A small PP mist chamber sits above a disinfectant tank, and its surplus liquid, at most 0.6 L/min, must run back down. Measure everything downward from the chamber's underside. A spigot there is 21 mm outside and 14 mm long. The tank's roof lies 25 mm down and has a rubber grommet of 24 mm bore. The tank's inside floor is 183.5 mm down, and the pump stops when the liquid has fallen to about 161 mm.

A blower holds the chamber at up to 100 Pa, and no mist may escape through the tank. The line is lowered into the tank together with the chamber, and the joint at the spigot must never leak. Each of the 2,000 robots a year has one.

The liquid itself can seal this line if the pipe always ends below the surface. I use a straight length of PP pipe, 25 mm outside with a 2 mm wall. Its 21 mm bore fits the spigot, and PP can be welded to the PP chamber, so no glue or seal has to stand the disinfectant. The grommet grips the outside with 1 mm of squeeze on the diameter.

The length follows from two limits. At 177 mm the pipe ends 16 mm below the lowest working level. The blower's 100 Pa pushes the liquid inside the pipe down by about 10 mm, so the seal holds. The end also stays 6.5 mm above the floor, and the gap around it, 6.5 × π × 21 = 430 mm², is larger than the bore's 346 mm², so it doesn't throttle the return.

A square saw cut is enough for the upper end, but not for the lower one. There a sharp 25 mm edge meets the grommet's 24 mm bore when the chamber is lowered, and can cut the rubber or push it into the tank. So the lower end has an outside chamfer of 1 mm × 45°, which narrows its tip to 23 mm. The tip enters the bore with 0.5 mm to spare all round, and the slope then spreads the rubber.

CAD program (CadQuery, mm):

```python
"""Overflow pipe. Its lower end, in the tank, lies at z = 0; its upper end meets the chamber's underside at z = 177."""

import cadquery as cq

DECK_Z = 325
DECK_T = 3
DECK_TOP = DECK_Z + DECK_T
POST_L = 192
UPPER_DECK_Z = DECK_TOP + POST_L
UPPER_DECK_TOP = UPPER_DECK_Z + DECK_T
TANK_TOP = 506
OVERFLOW_D = 25
OVERFLOW_WALL = 2
OVERFLOW_DIP = 152
OVERFLOW_LEAD = 1  # the chamfer at its lower end, which leads it into the grommet's 24 mm bore
CHAMBER_Z = UPPER_DECK_TOP + 8

bore = OVERFLOW_D - 2 * OVERFLOW_WALL
d = OVERFLOW_D
z1 = CHAMBER_Z - TANK_TOP + OVERFLOW_DIP

result = (
    cq.Workplane("XY")
    .circle(d / 2)
    .circle(bore / 2)
    .extrude(z1)
    .faces("<Z")
    .edges(cq.selectors.RadiusNthSelector(-1))
    .chamfer(OVERFLOW_LEAD)
)
```
